Thirty times in each kit, two plastic pieces have to be joined side by side, and a ten-year-old has to be able to part them again. That makes 3,000,000 joints a year, all with this one part.

From the middle of the joint, the two faces lie 0.75 mm to each side, so they stand 1.5 mm apart. Each piece has a round 5 mm hole, mostly 5 mm deep and with a small lead-in; a few end in a hollow or recess after 4.2 mm, and some are deeper. Some holes are blind, some go through, and nothing may stand out at the far side. Around the hole at least 6.8 mm of flat face is free.

The most heavily loaded joint takes about 70 N across the part. The joint must not turn loose or drop out when the toy is shaken. Push and pull by hand should stay under 90 N. The mating pieces are ABS.

A plain round peg with enough interference to hold would be too stiff to push in by hand, and would vary with every hole. So each end has six ribs, 5.08 mm over their crests, with flats of 4.6 mm between them. Only the ribs bite, by 0.08 mm, and should give 35 to 85 N in and out.

Each end is 4.8 mm long and stays 0.2 mm short of the far side of a 5 mm deep hole. A 6.4 mm collar, 1.5 mm thick, sets the gap between the faces. Both ends are alike, so there is no wrong way round.

Acetal is tough and slippery, and stands repeated pushing. 70 N across some 18 mm² of solid root is 4 MPa in shear.

The pins are injection moulded lying in the parting plane. Pockets from above and below leave a 1.6 mm web in each stem, so that it doesn't sink. The gate is on an end face, where it touches nothing.

The model, in CadQuery:

```python
"""Short pin, lying along x. The origin is on one face of the collar; the middle of the joint is at x = 0.75."""

import math
import cadquery as cq


def polar(radius, angle):
    return radius * math.cos(math.radians(angle)), radius * math.sin(math.radians(angle))


HOLE = 5
DRAFT = 1
PRESS = 0.08  # on the diameter, at six ribs: the tools are fitted until a pin goes in and out at 35 to 85 N
COLLAR, COLLAR_D = 1.5, 6.4
STEM, STEM_FLATS = 4.8, 4.6


def along_x(profile):
    """Revolves a profile of (x, r) about the x axis."""
    return cq.Workplane("XY").polyline(profile).close().revolve(360, (0, 0, 0), (1, 0, 0))


def core_out(body, x0, x1, width, web):
    """Pockets from above and below that leave a web in the middle."""
    depth = HOLE - web / 2
    widening = 2 * depth * math.tan(math.radians(DRAFT))
    pocket = (
        cq.Workplane("XY", origin=((x0 + x1) / 2, 0, -HOLE))
        .rect(x1 - x0 + widening, width + widening)
        .extrude(depth, taper=DRAFT)
    )
    return body.cut(pocket).cut(pocket.mirror("XY"))


def stem(length=STEM):
    """The pressed end of a pin, along x: six ribs that bite in the hole, cored behind its end face."""
    r = (HOLE + PRESS) / 2
    corner = STEM_FLATS / 2 / math.cos(math.radians(30))
    hexagon = cq.Workplane("YZ").polyline([polar(corner, 60 * i) for i in range(6)]).close().extrude(length)
    end = along_x([(0, 0), (length, 0), (length, r - 0.4), (length - 0.4, r), (0, r)]).intersect(hexagon)
    return core_out(end, 0.8, length - 1.2, 1.4, 1.6)


def collar(length=COLLAR):
    return along_x([(0, 0), (length, 0), (length, HOLE / 2), (length - 0.05, COLLAR_D / 2), (0.05, COLLAR_D / 2), (0, HOLE / 2)])


result = (
    collar()
    .union(stem().rotate((0, 0, 0), (0, 0, 1), 180))
    .union(stem().translate((COLLAR, 0, 0)))
)
```
